Two flat windings face a moving magnet plate, one on each side, and drive it up and down by ±9 mm. Opposed magnet poles, 38 mm long and 20 mm high, have their centres 17 mm above and below the winding's centre at mid-stroke. Between magnet face and steel backing there are 12 mm, of which 0.9 mm must stay as running gap and 0.1 mm is insulating film. Neighbouring parts leave 27 mm each way from the centre along the magnets, and 59 mm of height at the middle but less toward the outer end, where a spring dips. The leads leave at the opposite, inner end. The pair runs in series on 24 V at 1.8 A, with 3 A peaks at up to 30 Hz, and gives 46 N; the backing can be pocketed to locate each winding. 720 a year.

The thickness is what the gap leaves: 12 − 0.9 − 0.1 = 11 mm. Each leg is 21 mm high with its centre 17 mm from the middle, so it covers a 20 mm pole at mid-stroke.

That makes a ring of 52 × 55 mm round a 10 × 13 mm core. The 23 mm outer corners follow from winding a 21 mm leg round 2 mm core corners, and they also keep clear of the dipping spring.

A leg's 231 mm² holds about 470 turns of 0.65 mm copper wire. At 2.6 Ω and 9.8 mH each, two in series drop 15.6 V by resistance at 3 A and 11 V by inductance at 30 Hz; a quarter cycle apart, these add to 19 V.

A winding specialist makes it from self-bonding wire on a glass-epoxy core. The core stands out 2 mm behind the winding and drops into the backing's pocket, so no jig is needed to place it.

The 11 mm leave no room for a wire from the core to cross a face: at 0.7 mm with its enamel, it would cut the running gap from 0.9 to 0.2 mm. So the winding must be started at the core from the middle of its wire, and wound outward as two halves side by side in the thickness. Both ends then leave from the outer turn, at the inner end.

CAD program (CadQuery, mm):

```python
"""Coil. The winding, and the insulating core that it is wound on."""

import cadquery as cq

LEAD_IN = 0.3
COIL_L = 52
COIL_H = 55
COIL_T = 11
COIL_LEG = 21
CORE_ROUND = 2
CORE_OUT = 2


def coil_section(inset):
    """The winding's outline, or what lies so far inside it."""
    return (
        cq.Sketch()
        .rect(COIL_L - 2 * inset, COIL_H - 2 * inset)
        .vertices()
        .fillet(COIL_LEG + CORE_ROUND - inset)
        .reset()
    )


winding = cq.Workplane("XZ").placeSketch(coil_section(0)).extrude(-COIL_T)
core = cq.Workplane("XZ").placeSketch(coil_section(COIL_LEG)).extrude(-(COIL_T + CORE_OUT))
coil = winding.union(core).faces(">Y").edges().chamfer(LEAD_IN)

result = coil
```
